- Shuts the hinged lid of an outdoor power socket from any angle.
- Measure from the hinge axis, at the middle of its length. "Inward" is toward the socket's axis, "outward" away from the box.
- It sits round a 4 mm hinge pin, in a pocket of the lid 10 mm across and 21.3 mm long that is open toward the socket and the box.
- Fixed support: a flat pad 9.2 mm inward, from 15 to 20.5 mm toward the box and 7.8 to 12.9 mm to one side.
- Support on the shut lid: a face 8.5 mm inward, from 10.8 to 14.1 mm outward and 8.8 to 12.6 mm to the other side.
- The lid swings 132°. At its tab, 78 mm from the hinge, the force is at least 0.5 N when shut and never above 4 N.
- Rain, −25 to +40 °C.
- 60,000 a year.

The lid needs a light torque throughout its 132°, so the spring has many coils and a large preload. It is formed from 1.2 mm stainless spring wire, which stands rain without a coating.

- **Rate:** 15.7 coils of 8.3 mm mean diameter give 185,000 x 1.2⁴ / (64 x 8.3 x 15.7) = 46 N mm per radian, or 0.8 per degree.
- **Force:** 70° of preload gives 56 / 78 = 0.7 N at the tab when shut. At 202° it is 162 / 78 = 2.1 N. The program draws the spring on the shut lid, already wound by the 70°. It must be coiled with the lid's leg 70° further round in the closing direction: 15.5 coils of 8.4 mm mean diameter, over the same length. Coiled as drawn, it would not press on the shut lid at all.
- **Stress, fully open:** 32 x 162 / (π x 1.2³) = 955 MPa, about 12% more on the inside of the coil.
- **Room to wind:** opening adds 0.37 of a coil, or 0.44 mm of length. The 1.25 mm pitch leaves 0.8 mm between the coils for it. The 7.1 mm inside stays clear of the pin as it shrinks.
- **Legs:** a knee and a 20 mm tail reach the fixed pad. The other leg runs straight for 15.1 mm to the lid's face.

CAD program (FreeCAD, mm):

```python
"""Lid spring, drawn on the shut lid and already wound by its 70 degrees of preload.

Its tail presses on the fixed pad, its other leg on the lid's face.
x runs along the hinge from the middle of its length, y from the socket's axis toward the hinge, z away from the box.
The hinge axis lies at y = 40, z = 32.5.
"""

import FreeCAD as App
import Part
from FreeCAD import Vector
from math import cos, radians, sin, tan

hinge_y = 40
hinge_z = 32.5
wire_d = 1.2
coil_r = 4.15
coil_turns = 16
coil_pitch = 1.25
leg_from, leg_to, body_leg, lid_leg, tail_angle, tail_bend, tail_l = -10, 255, 7, 15.1, 3, 2.5, 20
coil_sweep = 360 * (coil_turns - 1) + leg_to - leg_from
coil_l = coil_pitch * coil_sweep / 360


def polar(r, angle):
    return r * cos(radians(angle)), r * sin(radians(angle))


def spring_point(angle, along, x):
    """A point on the coil's tangent at an angle from the socket's axis."""
    z, y = polar(coil_r, angle)
    dz, dy = polar(along, angle + 90)
    return Vector(x, hinge_y + y + dy, hinge_z + z + dz)


spring_knee = spring_point(leg_from, -body_leg, coil_l / 2)
spring_tail = spring_knee - Vector(0, *polar(tail_l, 90 - tail_angle))
spring_tip = spring_point(leg_to, lid_leg, -coil_l / 2)

start = spring_point(leg_from, 0, coil_l / 2)
end = spring_point(leg_to, 0, -coil_l / 2)
axis = App.Placement(
    Vector(coil_l / 2, hinge_y, hinge_z),
    App.Rotation(Vector(0, 1, 0), -90) * App.Rotation(Vector(0, 0, 1), leg_from),
)
coil = Part.makeHelix(coil_pitch, coil_l, coil_r)
coil.Placement = axis

# The bend between the tail and the body leg
to_tail = (spring_tail - spring_knee).normalize()
to_start = (start - spring_knee).normalize()
half_angle = to_tail.getAngle(to_start) / 2
setback = tail_bend / tan(half_angle)
bend_from = spring_knee + to_tail * setback
bend_mid = spring_knee + (to_tail + to_start).normalize() * (tail_bend / sin(half_angle) - tail_bend)
bend_to = spring_knee + to_start * setback

path = Part.Wire([
    Part.makeLine(spring_tail, bend_from),
    Part.Arc(bend_from, bend_mid, bend_to).toShape(),
    Part.makeLine(bend_to, start),
    coil.Edges[0],
    Part.makeLine(end, spring_tip),
])
profile = Part.Wire([Part.makeCircle(wire_d / 2, spring_tail, spring_knee - spring_tail)])
spring = path.makePipeShell([profile], True, False)

result = spring
Part.show(result)
```
